The cover closes a 5 bar air chamber and bolts a crash protector to a robot. Heights count from its seam with the housing.

- Robot: flat face at +22 mm; six M8 screws on a 146 mm circle from 45°; two 8 × 24 mm dowels at 0° and 180°, 10 mm proud.
- Housing: 128 mm cavity; six M6 threads on a 142 mm circle from 30°; 4 mm dowel at 300°, 4 mm proud.
- Seat ring: flange face at −4 mm, to be clamped and sealed outside 115 mm diameter.
- Piston: 113 mm, top at +9 mm, rising 8 mm. Its 10 mm bush spans −3 to +9 mm and needs guiding throughout; the hollow below ends at −11.3 mm.
- Three springs stand at −1 mm, 18.5 mm long.
- G1/8 port at 120°. After a trip the chamber vents by 150 mm² and must stay empty.
- A 24.4 × 9.4 mm badge at 270°.

400 a year.

Light and stiff, 7075-T6 is turned, then the chamber is milled out round a central post, and the cover is anodised.

The 115 mm chamber is 17.5 mm deep, which gives the springs their length and the risen piston 0.5 mm. The roof left is 4.5 mm thick: 0.75 × 0.5 × (57.5 / 4.5)² = 61 MPa at 5 bar.

The post, 9.97 by 20.5 mm, fills the bush's whole length at both ends of travel, but for the 0.5 mm chamfer on its end when latched. A 0.5 mm flat lets air out of the hollow below it.

The spigot is 4.04 mm long, so it meets the flange 0.04 mm before the seam shuts and clamps it. A groove in its end takes a 2 mm O-ring.

The spigot centres the cover, so the housing's dowel enters a radial slot and only clocks it. A 2 mm passage feeds the chamber: 3.1 mm² against 150 mm² of vent.

The model, in FreeCAD:

```python
"""Cover."""

import FreeCAD as App
import Part
from FreeCAD import Vector
from math import cos, radians, sin, tan

OUTER_D = 160
HEIGHT = 79
EDGE = 0.3
CHAMFER = 0.5
LEAD_IN = 1
CLEARANCE = {3: 3.4, 6: 6.6, 8: 9, 10: 11}
DRILL_POINT = 140
REAM_STOCK = 0.2
REAM_RUNOUT = 1
PRESS = 0.03  # interference of the robot's dowels
SLOT_L, SLOT_PLAY = 1, 0.03  # a dowel that only clocks a piece enters a radial slot, this much longer than wide
SPOT_D, SPOT_DEPTH = 16, 1  # flat on the rim for the air fitting
MOUNT_CIRCLE_D = 146
MOUNT_SCREW, MOUNT_SCREWS = 8, 6
MOUNT_ANGLE = 45
ROBOT_DOWEL_D, ROBOT_DOWEL_L, ROBOT_DOWEL_PROUD = 8, 24, 10
ROBOT_DOWEL_ANGLE = MOUNT_ANGLE - 45  # 15 degrees from the nearest screw
SEAM_Z = 57
CAVITY_D = 128  # H7
COVER_H = HEIGHT - SEAM_Z
BADGE_ANGLE = 270
BADGE_RECESS_L, BADGE_RECESS_W, BADGE_RECESS_DEPTH = 25, 10, 2
BADGE_H = 8.5
BORE_D, BORE_DEPTH = 115, 17.5  # the chamber; nothing slides on its wall
SPIGOT_D = CAVITY_D - 0.06
RING_CLAMP = 0.04  # the spigot's end meets the seat ring this much before the seam shuts, and so clamps it
SPIGOT_L = 4 + RING_CLAMP
COVER_O_RING_BORE, COVER_O_RING_CORD = 118, 2
COVER_GROOVE_D, COVER_GROOVE_W, COVER_GROOVE_DEPTH = COVER_O_RING_BORE + COVER_O_RING_CORD, 2.5, 1.6  # 20 % squeeze
BUSH_BORE = 10
POST_D, POST_L = BUSH_BORE - 0.03, 20.5  # guides the piston over the whole length of its bush
POST_FLAT = 0.5  # lets air and grease out of the hollow below the bush
COVER_CIRCLE_D = 142
COVER_SCREW = 6
COVER_SCREWS = 6
COVER_SCREW_ANGLE = 30
COVER_COUNTERBORE_D, COVER_COUNTERBORE_DEPTH = 11, 6.5
PIN_D = 4
PIN_PROUD = 4
COVER_PIN_ANGLE, COVER_SLOT_DEPTH = 300, PIN_PROUD + LEAD_IN  # the spigot centres the cover, and this dowel clocks it
PORT_ANGLE, PORT_H = 120, 12.5
PORT_D = 9.73
PORT_DRILL = 8.8
PORT_THREAD_DEPTH, PORT_DEPTH = 8, 10
PASSAGE_D = 2  # throttles the supply, so that the chamber stays empty after a trip
Z_AXIS = Vector(0, 0, 1)


def polar(radius, angle, z=0):
    return Vector(radius * cos(radians(angle)), radius * sin(radians(angle)), z)


def spaced(count, first=0):
    return [first + k * 360 / count for k in range(count)]


def circle_of(diameter, angles, z=0):
    """Places on a circle about the axis."""
    return [polar(diameter / 2, angle, z) for angle in angles]


def radial(radius, angle, z):
    """A placement that faces outward, with its y upward."""
    return App.Placement(polar(radius, angle, z), App.Rotation(polar(1, angle + 90), Z_AXIS, polar(1, angle)))


def placed(shape, placement):
    return shape.transformed(placement.toMatrix())


def chamfered(corners):
    """The points of an outline whose corners are (r, z) or (r, z, chamfer)."""
    points = []
    for k, (r, z, *size) in enumerate(corners):
        corner = Vector(r, 0, z)
        if not size:
            points.append(corner)
            continue
        for other in (corners[k - 1], corners[(k + 1) % len(corners)]):
            step = (Vector(other[0], 0, other[1]) - corner).normalize() * size[0]
            points.append(corner + step)
    return points


def turned(corners):
    """The solid of revolution about Z with this half section."""
    points = chamfered(corners)
    section = Part.Face(Part.makePolygon(points + points[:1]))
    return section.revolve(Vector(0, 0, 0), Z_AXIS, 360)


def hole_cutter(steps, mouth=EDGE, point=DRILL_POINT):
    """A hole down from z = 0 in steps of (diameter, depth), with a chamfered mouth and the drill's point."""
    first, (last, bottom) = steps[0][0] / 2, steps[-1]
    corners, top = [(0, 0), (first + mouth, 0)], mouth
    for diameter, depth in steps:
        corners += [(diameter / 2, -top), (diameter / 2, -depth)]
        top = depth
    corners.append((0, -bottom - last / 2 * tan(radians(90 - point / 2))))
    return turned(corners)


def reamed_hole(diameter, depth, under=0):
    return hole_cutter([(diameter - under, depth), (diameter - REAM_STOCK, depth + REAM_RUNOUT)])


def slot(spacing, width, height):
    """A slot along X, up from z = 0, with the centres of its ends this far apart."""
    x, y = spacing / 2, width / 2
    outline = [
        Part.LineSegment(Vector(-x, -y, 0), Vector(x, -y, 0)),
        Part.Arc(Vector(x, -y, 0), Vector(x + y, 0, 0), Vector(x, y, 0)),
        Part.LineSegment(Vector(x, y, 0), Vector(-x, y, 0)),
        Part.Arc(Vector(-x, y, 0), Vector(-x - y, 0, 0), Vector(-x, -y, 0)),
    ]
    face = Part.Face(Part.Wire([curve.toShape() for curve in outline]))
    return face.extrude(Vector(0, 0, height))


def dowel_slot(diameter, depth):
    """A slot along X, up from its chamfered mouth at z = 0: its flanks guide the dowel, and its ends leave it free."""
    flanks = slot(SLOT_L, diameter + SLOT_PLAY, depth - EDGE).translated(Vector(0, 0, EDGE))
    # the mouth starts below z = 0 and narrows from there up
    mouth = slot(SLOT_L, diameter + SLOT_PLAY + 2 * EDGE, 2 * EDGE).translated(Vector(0, 0, -EDGE))
    mouth = mouth.makeChamfer(EDGE, [e for e in mouth.Edges if e.CenterOfMass.z > EDGE / 2])
    return flanks.fuse(mouth).removeSplitter()


MOUNT_ANGLES = spaced(MOUNT_SCREWS, MOUNT_ANGLE)
COVER_SCREW_ANGLES = spaced(COVER_SCREWS, COVER_SCREW_ANGLE)
ROBOT_DOWEL_ANGLES = spaced(2, ROBOT_DOWEL_ANGLE)
PORT_PLANE = radial(OUTER_D / 2 - SPOT_DEPTH, PORT_ANGLE, PORT_H)
BADGE_PLANE = radial(OUTER_D / 2 - BADGE_RECESS_DEPTH, BADGE_ANGLE, BADGE_H)
COVER_SECTION = [
    (0, BORE_DEPTH - POST_L),
    (POST_D / 2, BORE_DEPTH - POST_L, CHAMFER),
    (POST_D / 2, BORE_DEPTH),
    (BORE_D / 2, BORE_DEPTH),
    (BORE_D / 2, -SPIGOT_L),
    (SPIGOT_D / 2, -SPIGOT_L, CHAMFER),
    (SPIGOT_D / 2, 0),
    (OUTER_D / 2, 0, EDGE),
    (OUTER_D / 2, COVER_H, EDGE),
    (0, COVER_H),
]

cover = turned(COVER_SECTION)
mount_hole = hole_cutter([(CLEARANCE[MOUNT_SCREW], COVER_H)])
for place in circle_of(MOUNT_CIRCLE_D, MOUNT_ANGLES, COVER_H):
    cover = cover.cut(mount_hole.translated(place))
badge_recess = slot(BADGE_RECESS_L - BADGE_RECESS_W, BADGE_RECESS_W, BADGE_RECESS_DEPTH + LEAD_IN)
cover = cover.cut(placed(badge_recess, BADGE_PLANE))

# holes for its own screws and the robot's dowels, and the slot for the housing's dowel
screw_hole = hole_cutter([(COVER_COUNTERBORE_D, COVER_COUNTERBORE_DEPTH), (CLEARANCE[COVER_SCREW], COVER_H)])
for place in circle_of(COVER_CIRCLE_D, COVER_SCREW_ANGLES, COVER_H):
    cover = cover.cut(screw_hole.translated(place))
dowel_hole = reamed_hole(ROBOT_DOWEL_D, ROBOT_DOWEL_L - ROBOT_DOWEL_PROUD, PRESS)
for place in circle_of(MOUNT_CIRCLE_D, ROBOT_DOWEL_ANGLES, COVER_H):
    cover = cover.cut(dowel_hole.translated(place))
pin_place = App.Placement(polar(COVER_CIRCLE_D / 2, COVER_PIN_ANGLE), App.Rotation(Z_AXIS, COVER_PIN_ANGLE))
cover = cover.cut(placed(dowel_slot(PIN_D, COVER_SLOT_DEPTH), pin_place))

# groove for its O-ring, and the post's flat
groove_base = Vector(0, 0, -SPIGOT_L)
groove = Part.makeCylinder((COVER_GROOVE_D + COVER_GROOVE_W) / 2, COVER_GROOVE_DEPTH, groove_base).cut(
    Part.makeCylinder((COVER_GROOVE_D - COVER_GROOVE_W) / 2, COVER_GROOVE_DEPTH, groove_base)
)
cover = cover.cut(groove)
flat_corner = Vector(POST_D / 2 - POST_FLAT, -POST_D / 2, BORE_DEPTH - POST_L)
cover = cover.cut(Part.makeBox(POST_D, POST_D, POST_L, flat_corner))

# air port
spot = Part.makeCylinder(SPOT_D / 2, 2 * SPOT_DEPTH)
port = hole_cutter([(PORT_D, PORT_THREAD_DEPTH), (PORT_DRILL, PORT_DEPTH)], point=180)
passage = Part.makeCylinder(PASSAGE_D / 2, (OUTER_D - BORE_D) / 2, Vector(0, 0, 0), Vector(0, 0, -1))
for cutter in (spot, port, passage):
    cover = cover.cut(placed(cutter, PORT_PLANE))

result = cover.removeSplitter()
Part.show(result)
```
